This is the ground spring of a right prosthetic foot, bolted under two other spring blades at the forefoot. Datum: x forward from mid-arch, y to the left from the centreline, z up from the floor.

- Two bolt axes at x 68.5, y ±14.5. The top face there is at z 9.7 and falls 4° toward the toes.
- The blade above lies flat from 9.5 ahead of the bolts to 6 behind, then curls up at 230 radius through 5.5° and runs on straight over the heel. There its clamp hangs with its underside at z 21, from x -44 back, when unloaded. At heel strike the ankle tips up to 10° and pushes it down, to z 14 at x -44 and 12.5 at x -60.
- Nuts from below: 9.5 sleeve; flange 19 across, 17 over two flats, 3 thick, seated 5.7 under the top face. They must not touch the floor or turn.
- Load: 1,160 N on the heel at x -67 or the ball at x 95. Each bolt clamps with 7 kN.
- Room: x -92 to 158, 76 wide.
- Sandal strap: 7 wide at y 13, from x 125 forward.
- Some sideways give; wet use; 1,500 a year.

The heel has to bend, yet carry the whole user. Just behind the stack, 1,160 N on a 115 mm lever gives about 280 MPa. Carbon and epoxy bears about 1,300 and is light. It is cured in a heated press, which forms the changing thickness, then drilled and routed.

- About 3 mm thick at the tips, 7 in the arch and 8 at the bolts. The arch stands 9 clear of the floor, so the foot rests on heel and ball.
- The top follows the upper blade's curve to 20 mm behind the bolts. The heel then prises each bolt with 1,160 × 115 / 40 = 3.3 kN, under half its clamping force.
- At 97 GPa in bending, 1,160 N lifts the heel by about 5 at x -67 and 3.3 at x -44. There its top comes to 9.5 + 3.3 = 12.8, only about 1 below the lowered clamp. A harder strike could close that, so press the first foot to 10° and see that they stay apart.
- Flatted seats, 2.3 deep, key the nuts and lift them off the floor.
- A 2 mm slit lets the halves twist. It swings left in an S into the strap's notch, and its rear end widens to 3.6 for a rounder root.
- Outer edges are rounded by 0.8.

The model, in FreeCAD:

```python
"""Sole blade."""

import math
import FreeCAD as App
import Part
from FreeCAD import Vector

STACK_X, STACK_Z, STACK_SLOPE = 156.5, 9.7, 4  # top of the sole between the bolts; it falls toward the toes
BOLT_Y = 14.5
SOLE_T = 8
STACK_FLAT = 6
EDGE_R = 0.8  # rounded blade edges
SLIT_W, RELIEF_W = 2, 3.6
SLEEVE_HOLE = 9.7
ARCH_X = 88  # mid-arch, the blade's origin; this and STACK_X are measured from a point 88 behind it
SOLE_UNDER = [(-96, 3), (-82, 0.9), (-67, 0), (-50, 1.9), (-35, 6.1), (-18, 8.5), (0, 9), (27, 6.8), (48, 3.7)]
SOLE_UNDER_TOE = [(95, 0), (117, 2), (138, 5.6), (162, 10)]  # the foot stands on its heel and its ball
SOLE_HEEL_TOP = [(-96, 6.2), (-82, 4.1), (-68, 3.6), (-52, 6.6), (-35, 12.8), (-18, 15.6), (0, 15.7), (24, 13.9)]
SOLE_TOE_TOP = [(98, 8.1), (127, 9.5), (162, 12.4)]
SOLE_FLAT = 10  # its top face runs straight this far before the bolts
SOLE_WEDGE = 3.5  # and follows the middle blade's bend through this angle: heel strike prises on a lever of 20 mm, with 3 kN a bolt
SOLE_PLAN = [(-89, 0, 60), (-85.5, -25.5, 14), (49, -23, 140), (98, -35.5, 70), (134, -25, 50), (156, 4.5, 6.5), (118, 9, 5.5),
             (118, 17.3, 1.5), (155, 17.3, 5), (154, 29.5, 6), (108, 38.5, 130), (43, 23, 160), (-85.5, 25.5, 14)]
SOLE_SLIT_START, SOLE_RELIEF_L = -45, 12
SLIT_BEND_X, SLIT_BEND_R, SLIT_BEND = 80, 29, 43  # the S-curve that leads to the sandal notch
MID_BEND_R = 230
LEAD = 0.4  # lead-in of bores and shaft ends
NUT_D = 19
NUT_FLATS = 17
NUT_SINK, NUT_SEAT_PLAY, NUT_SEAT_R = 2.3, 0.3, 3.3  # the flange is keyed into the sole, and stays clear of the floor


def frame(x, z, lean=0):
    """A place in the side view, tipped forward by lean."""
    return App.Placement(Vector(x, 0, z), App.Rotation(Vector(0, 1, 0), lean))


def side(place, x=0, z=0):
    """The point (x, z) of a place, in the side view."""
    return place.multVec(Vector(x, 0, z))


def heading(lean):
    return Vector(math.cos(math.radians(lean)), 0, -math.sin(math.radians(lean)))


def swing(radius, angle):
    """From a place on a blade to the place further back, round a bend that curls upward."""
    return frame(0, radius, angle) * frame(0, -radius)


STACK = frame(STACK_X, STACK_Z, STACK_SLOPE)
SOLE = frame(ARCH_X, 0)
STACK_ON_SOLE = SOLE.inverse() * STACK
FAR = 100  # a cut that goes right through


def rounded(corners):
    """A face through (x, y, radius) corners."""
    bends = []
    for before, corner, after in zip(corners[-1:] + corners[:-1], corners, corners[1:] + corners[:1]):
        point = Vector(corner[0], corner[1], 0)
        radius = corner[2]
        back = (Vector(before[0], before[1], 0) - point).normalize()
        ahead = (Vector(after[0], after[1], 0) - point).normalize()
        half = back.getAngle(ahead) / 2
        reach = radius / math.tan(half)
        middle = (back + ahead).normalize() * (radius / math.sin(half) - radius)
        bends.append((point + back * reach, point + middle, point + ahead * reach))
    edges = []
    for corner, bend, following in zip(corners, bends, bends[1:] + bends[:1]):
        if corner[2]:
            edges.append(Part.Arc(*bend).toShape())
        edges.append(Part.LineSegment(bend[2], following[0]).toShape())
    return Part.Face(Part.Wire(edges))


def both_sides(corners):
    """Corners of one half, followed by their mirror images across the x axis."""
    return corners + [(x, -y, radius) for x, y, radius in corners[::-1]]


def across(face, y0, y1):
    """A side-view face as a solid from y0 to y1."""
    return face.translated(Vector(0, y0, 0)).extrude(Vector(0, y1 - y0, 0))


def upright(face, z0, z1):
    """A plan face as a solid from z0 to z1."""
    return face.translated(Vector(0, 0, z0)).extrude(Vector(0, 0, z1 - z0))


def sharp_edges(part):
    """Edges at which two faces meet at an angle."""
    found = []
    for edge in part.Edges:
        run = edge.Vertexes[-1].Point - edge.Vertexes[0].Point
        in_wall = math.hypot(run.x, run.y) < 0.01  # upright, between tangent walls
        over_blade = abs(run.x) < 0.01 and abs(run.y) > 20  # from side to side, between tangent faces
        if not in_wall and not over_blade:
            found.append(edge)
    return found


def spline(points, start, end):
    """A curve through points of the side view, with its end tangents."""
    curve = Part.BSplineCurve()
    curve.interpolate(Points=points, InitialTangent=start, FinalTangent=end)
    return curve.toShape()


def sole_profile():
    way = heading(STACK_SLOPE)
    under, under_toe, heel_top, toe_top = [
        [Vector(x, 0, z) for x, z in points] for points in (SOLE_UNDER, SOLE_UNDER_TOE, SOLE_HEEL_TOP, SOLE_TOE_TOP)]
    flat = [side(STACK_ON_SOLE, x) for x in (-STACK_FLAT, SOLE_FLAT)]
    bend, wedge = [side(STACK_ON_SOLE * frame(-STACK_FLAT, 0) * swing(MID_BEND_R, angle)) for angle in (SOLE_WEDGE / 2, SOLE_WEDGE)]
    seat = [side(STACK_ON_SOLE, x, -SOLE_T) for x in (-NUT_D / 2, NUT_D / 2)]
    return Part.Face(Part.Wire([
        spline(under + [seat[0]], heading(10), way),
        Part.LineSegment(*seat).toShape(),
        spline([seat[1]] + under_toe, way, heading(-11)),
        Part.LineSegment(under_toe[-1], toe_top[-1]).toShape(),
        spline([flat[1]] + toe_top, way, heading(-6)),
        Part.LineSegment(*flat).toShape(),
        Part.Arc(flat[0], bend, wedge).toShape(),
        spline(heel_top + [wedge], heading(10), heading(STACK_SLOPE + SOLE_WEDGE)),
        Part.LineSegment(heel_top[0], under[0]).toShape(),
    ]))


def polar(radius, angle):
    return Vector(radius * math.cos(math.radians(angle)), radius * math.sin(math.radians(angle)), 0)


def sole_slit_side(y):
    """Points along one side of the slit, y to the left of its middle line: start, two arcs, end."""
    turn = math.radians(SLIT_BEND)
    bend_center = Vector(SLIT_BEND_X, SLIT_BEND_R, 0)
    back_center = bend_center + Vector(math.sin(turn), -math.cos(turn), 0) * (2 * SLIT_BEND_R)
    bend = [bend_center + polar(SLIT_BEND_R - y, angle - 90) for angle in (0, SLIT_BEND / 2, SLIT_BEND)]
    back = [back_center + polar(SLIT_BEND_R + y, angle + 90) for angle in (SLIT_BEND, SLIT_BEND / 2, 0)]
    return Vector(SOLE_SLIT_START, y, 0), bend, back, back[2] + Vector(SLIT_W, 0, 0)


def relief(x, length):
    """The wider rear end of a slit."""
    return rounded(both_sides([(x - RELIEF_W / 2, RELIEF_W / 2, 1.7), (x + length - 5, RELIEF_W / 2, 10), (x + length + 2, 0.5, 0)]))


def sole_slit():
    r = SLIT_W / 2
    start, bend, back, end = sole_slit_side(r)
    start2, bend2, back2, end2 = sole_slit_side(-r)
    slit = Part.Face(Part.Wire([
        Part.LineSegment(start, bend[0]).toShape(),
        Part.Arc(*bend).toShape(),
        Part.Arc(*back).toShape(),
        Part.LineSegment(back[2], end).toShape(),
        Part.Arc(end, (end + end2) * 0.5 + Vector(r, 0, 0), end2).toShape(),
        Part.LineSegment(end2, back2[2]).toShape(),
        Part.Arc(*back2[::-1]).toShape(),
        Part.Arc(*bend2[::-1]).toShape(),
        Part.LineSegment(bend2[0], start2).toShape(),
        Part.Arc(start2, Vector(SOLE_SLIT_START - r, 0, 0), start).toShape(),
    ]))
    return upright(slit, -FAR, FAR).fuse(upright(relief(SOLE_SLIT_START, SOLE_RELIEF_L), -FAR, FAR))


def bolt_places(stack):
    return [stack * App.Placement(Vector(0, y, 0), App.Rotation()) for y in (-BOLT_Y, BOLT_Y)]


def nut_seat():
    width = NUT_FLATS + NUT_SEAT_PLAY
    disc = Part.makeCylinder((NUT_D + NUT_SEAT_PLAY) / 2, SOLE_T, Vector(0, 0, -SOLE_T))
    disc = disc.rotated(Vector(0, 0, 0), Vector(0, 0, 1), 90)  # the seam goes where a flat is cut
    seat = disc.common(Part.makeBox(FAR, width, SOLE_T, Vector(-FAR / 2, -width / 2, -SOLE_T)))
    corners = [e for e in seat.Edges
               if abs(e.CenterOfMass.z + SOLE_T / 2) < 0.01 and abs(e.CenterOfMass.y) > 1]
    return seat.makeFillet(NUT_SEAT_R, corners)


NUT_PLACES = bolt_places(STACK_ON_SOLE * frame(0, NUT_SINK - SOLE_T))


def make_sole_blade():
    blade = across(sole_profile(), -FAR, FAR)
    blade = blade.common(upright(rounded(SOLE_PLAN), -FAR, FAR))
    blade = blade.makeFillet(EDGE_R, sharp_edges(blade))
    blade = blade.cut(sole_slit())
    lead_in = Part.makeCone(SLEEVE_HOLE / 2 + LEAD, SLEEVE_HOLE / 2, LEAD)
    bore = Part.makeCylinder(SLEEVE_HOLE / 2, SOLE_T - LEAD, Vector(0, 0, LEAD))
    hole = nut_seat().multiFuse([lead_in, bore])
    for place in NUT_PLACES:
        blade = blade.cut(hole.transformed(place.toMatrix()))
    return blade


result = make_sole_blade()
Part.show(result)
```
